In a toggle clamp, this piece carries 8.4 kN of compression between two pivots 32 mm apart, one above the other when closed. At the top it turns through 86 degrees on a greased bush of 9.88 mm diameter, between lever cheeks 17.1 mm apart. At the bottom it holds a 7 mm rivet with an 8.5 mm long bush, on which a bar turns through 51 degrees. The bar is 8.1 mm thick there and 20 mm deep, and runs on to the front and rear. The piece must also stop the toggle: when closed, it lands on the bar's top edge, 10 mm above the lower pivot and ahead of it. We need 6,000 a year.

Two cheeks carry the load on both sides of the bar, and a web joins them in front. The web spans only from 10 to 26 mm above the lower pivot, so the bar passes beneath it and its lower edge is the stop.

I stamp and fold the link from 4 mm DC01. The fold scatters in width, so the slot is milled to 8.8 mm afterwards; bush and bar then always go in. Outside it measures 16.5 mm, with 0.6 mm of play between the lever cheeks. The holes are reamed in line, 10 mm at the top and 7 mm below, and the piece is case hardened for the running eye.

Each cheek is 3.85 mm thick after milling. The rivet presses on them with about 8,419 / (7 × 7.7) = 156 MPa. I expect local yielding from about four fifths of the load, so samples need a proof load.

The model, in CadQuery:

```python
"""Link. Two cheeks and a folded web, whose lower edge lands on the bar as the lock stop.

The origin is on the lower pivot, midway between the cheeks: x to the rear, y up, z along the pivot.
"""

import cadquery as cq

LINK_LENGTH = 32
SHEET = 4
EYE, RIVET_D = 10, 7  # reamed: the eyes turn, greased, on hardened bushes, which the rivets hold between the outer plates
BAR_PLAY = 0.4
TAIL_IN = 0.05  # the bar is two sheets thick here: middle plane to the inner face of each
FORK_IN = TAIL_IN + SHEET + BAR_PLAY / 2  # middle plane to the inner face of each cheek, as folded
BAR_DEPTH = 20
LINK_RADIUS, LINK_BEND, LINK_WEB_TOP, LINK_CORNER = 8.5, 2.1, 26, 0.8
LINK_WEB = LINK_RADIUS + LINK_BEND + SHEET  # front of the web, ahead of the pivots
LINK_ROOM, LINK_SLOT_CORNER = 0.3, 1  # beside the short bush: the slot is milled after folding, so that bush and bar always go in
LINK_SLOT, LINK_SLOT_DEPTH = 2 * FORK_IN + LINK_ROOM, 2 * LINK_RADIUS + LINK_SLOT_CORNER
BREAK = 0.3  # lead-in of holes, bushes and pins


def rounded_bar(front, length, width, radius):
    """A bar along y that starts at x = front, with its two front edges rounded."""
    return (
        cq.Workplane("XY")
        .box(length, 4 * LINK_LENGTH, width, centered=(False, True, True))
        .edges("<X and |Y")
        .fillet(radius)
        .translate((front, 0, 0))
    )


outside = FORK_IN + SHEET
folded = rounded_bar(-LINK_WEB, 2 * LINK_WEB, 2 * outside, LINK_BEND + SHEET).cut(
    rounded_bar(SHEET - LINK_WEB, 2 * LINK_WEB, 2 * FORK_IN, LINK_BEND)
)

web = cq.Workplane("XY").box(
    2 * LINK_WEB, LINK_WEB_TOP - BAR_DEPTH / 2, 4 * outside, centered=(False, False, True)
).translate((-2 * LINK_WEB, BAR_DEPTH / 2, 0))
outline = (
    cq.Workplane("XY")
    .center(0, LINK_LENGTH / 2)
    .slot2D(LINK_LENGTH + 2 * LINK_RADIUS, 2 * LINK_RADIUS, 90)
    .extrude(2 * outside, both=True)
    .union(web)
    .edges("|Z")
    .edges(cq.selectors.BoxSelector(
        (-LINK_RADIUS - 1, BAR_DEPTH / 2 - 1, -1), (-LINK_RADIUS + 1, LINK_WEB_TOP + 1, 1)
    ))
    .fillet(LINK_CORNER)
)

slot = rounded_bar(LINK_RADIUS - LINK_SLOT_DEPTH, 2 * LINK_SLOT_DEPTH, LINK_SLOT, LINK_SLOT_CORNER)

result = (
    folded.intersect(outline)
    .cut(slot)
    .copyWorkplane(cq.Workplane("XY", origin=(0, 0, outside)))
    .pushPoints([(0, LINK_LENGTH)])
    .cskHole(EYE, EYE + 2 * BREAK, 90)
    .copyWorkplane(cq.Workplane("XY", origin=(0, 0, outside)))
    .pushPoints([(0, 0)])
    .cskHole(RIVET_D, RIVET_D + 2 * BREAK, 90)
)
```
